- Fixed axle for an idler gear in a robot wrist's gear train.
- The datum is the machined floor that the pin stands on, in an aluminium housing.
- Below: a blind reamed hole, 12 mm across and 16 mm deep.
- Bearing 6204 (20 × 47 × 14 mm) at 5 to 19 above the floor. Its outer ring turns with the gear; its inner ring stands still and has a shoulder about 28 mm across.
- A 2 mm support ring lies on the bearing. Above it, at 21, comes a lid with a blind seat 20.1 mm across and 3 mm deep.
- The gears on both sides push the idler the same way, 471 N each at peak, centred at most 11 mm above the floor.
- Gear oil all round. Gear and bearing slide on from above after the pin is in place.
- Two in each robot, 1,000 a year.

The two tooth forces add up to 942 N on the pin. If the lid gave no support at all, the root would see 942 N × 11 mm = 10.4 Nm, which is 61 MPa in a 12 mm section. Plain C45 bears that without hardening, so the pin is turned from bar, one end after the other.

The shank is 12.04 mm, a press fit in the reamed hole. It is 15 mm long, so the collar seats before the shank reaches the bottom, and its end is tapered to start straight.

The collar is 5 mm high to set the bearing's height. At 26 mm across it spreads the load on the soft housing and touches only the inner ring. The 19.98 mm journal runs on to 23.5, which puts 2.5 mm of it in the lid's seat and leaves 0.5 mm free above.

At 20.00 mm the journal would be up to 0.01 mm too big for the bearing to slide on, since a 6204's bore is 19.99 to 20.00 mm. So it is turned to 19.98 ± 0.01 mm, which leaves 0 to 0.03 mm of play.

The model, in build123d:

```python
"""Idler pin."""

from build123d import *

X, Y, Z, ZERO = Vector(1, 0, 0), Vector(0, 1, 0), Vector(0, 0, 1), Vector(0, 0, 0)
LEAD_IN = 0.5


def facing(at, way):
    """The plane through a point that looks along way."""
    return Plane(Vector(at), x_dir=Y if abs(way.X) > 0.99 else (X - way * way.X).normalized(), z_dir=way)


def profile(plane, corners):
    """A sketch through corners (u, v), or (u, v, radius) where they are rounded."""
    with BuildSketch(plane) as sketch:
        Polygon(*[c[:2] for c in corners], align=None)
        for u, v, radius in (c for c in corners if len(c) == 3):
            fillet(sketch.vertices().sort_by_distance((u, v, 0))[0], radius)
    return sketch.sketch


IDLER_BEARING = 5
PIN_TOP = 23.5
PIN_SHANK = 12.04  # press fit
PIN_JOURNAL = 19.98  # +-0.01, so that the bearing slides on
IDLER_PIN = [(0, -15), (5, -15), (PIN_SHANK / 2, -14), (PIN_SHANK / 2, 0), (13, 0), (13, IDLER_BEARING), (PIN_JOURNAL / 2, IDLER_BEARING), (PIN_JOURNAL / 2, PIN_TOP - LEAD_IN), (PIN_JOURNAL / 2 - LEAD_IN, PIN_TOP), (0, PIN_TOP)]
corners = IDLER_PIN
at = ZERO
way = Z

plane = facing(at, way)
with BuildPart() as part:
    revolve(profile(Plane(plane.origin, x_dir=plane.x_dir, z_dir=-plane.y_dir), corners), Axis(plane.origin, way))

result = part.part
```
